Both cheeks of a robot's wrist need closing, and I want one part number for the two. Two per robot, 600 a year. Datum: the cover's own gasketed face, which the gasket holds 1.2 off the cheek, heights outward, x from the tilt axis toward the tool, mm.

The cheek's outline is 649 × 304: a nose of radius 152, drawn out from x 0 to −60, and a tail of radius 98 at x −399. It has 22 M8 threads about 12 inside the edge, mirrored about the centre line.

Under one cover run three gears in grease: radius 61 at x 0, 85 at x −142 and 23 at x −246. Their teeth reach 31 and their screw heads 40. Under the other a cable drum of radius 78 reaches 25, its plug 29, and a tray of radius 123 round it 15. The grease needs a way in and a way out.

The wrist bumps into fixtures. IP67.

The gears set the depth. Screw heads reach 40 mm, so the inside is 42 deep and the outside 48, with a 6 mm wall on top. Low bosses over the gears and plugs add 1 mm. The drum on the other cheek is lower, and since the outline and screws mirror about the centre line, the same cover fits both.

I use A356, sand-cast. It is light at the end of the arm and takes a knock that would crack a moulded lid, and 600 a year is too few for a die.

The sides slope in from the rim to a narrower flat top, so a fixture slides off rather than catching an edge. The rim is about 23 mm wide for the gasket. The 22 screws are sunk until only 7 mm of metal lies under their heads, which keeps them short. That doesn't hide a cap screw: its head is 8 mm high, and the outer side stands up to 3.5 mm above the slope, where a fixture would catch it. So the screws must be button heads to ISO 7380, 4.4 mm high, which lie wholly below the slope.

Two taper plugs, M8 × 1, let grease in and out. The wall is thickened inside for their threads and still clears the teeth by 5 mm.

The part in CadQuery (millimetres):

```python
"""Wrist cover."""

import math
import cadquery as cq

STOCK = 4  # on the machined faces of castings
M8_CLEAR = 9  # clearance to ISO 273
TAPER_D, TAPER_PITCH, TAPER_LENGTH = 8, 1, 8  # DIN 906: a plug whose thread tapers 1:16, so that it wedges and seals in the mouth of its hole


def polar(radius, angle):
    return radius * math.cos(math.radians(angle)), radius * math.sin(math.radians(angle))


def spun(origin, *profile):
    """The solid that a profile of (radius, height) sweeps about the vertical through a point."""
    return cq.Workplane("XZ", origin=origin).polyline(profile).close().revolve(360, (0, 0, 0), (0, 1, 0))


MODULE = 2
PINION_5, IDLER_5, GEAR_5 = 21, 83, 59  # teeth


def centres(a, b):
    return MODULE * (a + b) / 2


NOSE_R, TAIL_R, NOSE_RUN, TAIL_X = 152, 98, -60, -399  # the outline of cheeks and covers: arcs of two radii and the straights between them
COVER_LIP, COVER_HEIGHT, COVER_WALL, COVER_RIM = 8, 48, 6, 24
PLATEAU_NOSE = 83
PLATEAU_TAIL = 38
IDLER_X = -centres(IDLER_5, GEAR_5)
MOTOR_5_X = IDLER_X - centres(PINION_5, IDLER_5)
COVER_SPOTS = [(NOSE_R - 12, 0), (TAIL_X - TAIL_R + 12, 0)] + [(x, side * z) for side in (1, -1) for x, z in (
    polar(NOSE_R - 12, 20), polar(NOSE_R - 12, 41), polar(NOSE_R - 12, 64), polar(NOSE_R - 12, 91),
    (-84, 138), (-166, 125), (-230, 114), (-310, 101), (-392, 88), (-466, 54))]
PLUG_BOSS = (22, 6)  # inside the cover, under each grease plug: diameter, height
PLUG_SPOTS = [(-91, 39), (-91, -39)]


def oval(z, nose, tail):
    """The outline of the wrist, with these radii about the nose's centres and the tail's."""
    turn = math.degrees(math.asin((nose - tail) / (NOSE_RUN - TAIL_X)))

    def at(x, r, angle):
        dx, dy = polar(r, angle)
        return x + dx, dy

    return (
        cq.Workplane("XY", origin=(0, 0, z))
        .moveTo(0, -nose)
        .threePointArc((nose, 0), (0, nose))
        .lineTo(NOSE_RUN, nose)
        .threePointArc(at(NOSE_RUN, nose, 90 + turn / 2), at(NOSE_RUN, nose, 90 + turn))
        .lineTo(*at(TAIL_X, tail, 90 + turn))
        .threePointArc((TAIL_X - tail, 0), at(TAIL_X, tail, 270 - turn))
        .lineTo(*at(NOSE_RUN, nose, 270 - turn))
        .threePointArc(at(NOSE_RUN, nose, 270 - turn / 2), (NOSE_RUN, -nose))
        .close()
        .val()
    )


def lofted(*sections):
    """A ruled solid through ovals of (height, nose radius, tail radius)."""
    return cq.Workplane(obj=cq.Solid.makeLoft([oval(*section) for section in sections], True))


room = lofted(
    (-STOCK, NOSE_R - COVER_RIM + 1, TAIL_R - COVER_RIM + 1),
    (14, NOSE_R - COVER_RIM, TAIL_R - COVER_RIM),
    (COVER_HEIGHT - COVER_WALL, PLATEAU_NOSE + 1, PLATEAU_TAIL),
)
boss_r, boss_height = PLUG_BOSS[0] / 2, PLUG_BOSS[1]
boss_tip = boss_r - boss_height * math.tan(math.radians(10))
for x, y in PLUG_SPOTS:
    room = room.cut(spun((x, y, COVER_HEIGHT - COVER_WALL), (0, 0), (boss_r, 0), (boss_tip, -boss_height), (0, -boss_height)))

skin = lofted(
    (-STOCK, NOSE_R + 0.1, TAIL_R + 0.1),
    (COVER_LIP, NOSE_R - 0.3, TAIL_R - 0.3),
    (COVER_HEIGHT, PLATEAU_NOSE, PLATEAU_TAIL),
).faces(">Z").edges().fillet(8)
# low bosses over the three gears of axis 5, and round the grease plugs
for x, y, r in ((0, 0, PLATEAU_NOSE - 5), (IDLER_X, 0, 34), (MOTOR_5_X, 0, 30), *[(*spot, 13) for spot in PLUG_SPOTS]):
    skin = skin.union(spun((x, y, COVER_HEIGHT), (0, -1), (r, -1), (r - 3, 1), (0, 1)))

cover = skin.cut(room).cut(cq.Workplane("XY").rect(1200, 400).extrude(-2 * STOCK))
cover = (
    cover.copyWorkplane(cq.Workplane("XY", origin=(0, 0, COVER_HEIGHT)))
    .pushPoints(COVER_SPOTS)
    .cboreHole(M8_CLEAR, 16, COVER_HEIGHT - 7, COVER_HEIGHT + STOCK + 1)
)
# holes for taper plugs. Only the mouth is tapped.
cover = (
    cover.copyWorkplane(cq.Workplane("XY", origin=(0, 0, COVER_HEIGHT + 1)))
    .pushPoints(PLUG_SPOTS)
    .cboreHole(TAPER_D - TAPER_PITCH, TAPER_D, TAPER_LENGTH + 2 * TAPER_PITCH + 0.5, COVER_WALL + PLUG_BOSS[1] + 3)
)

result = cover
```
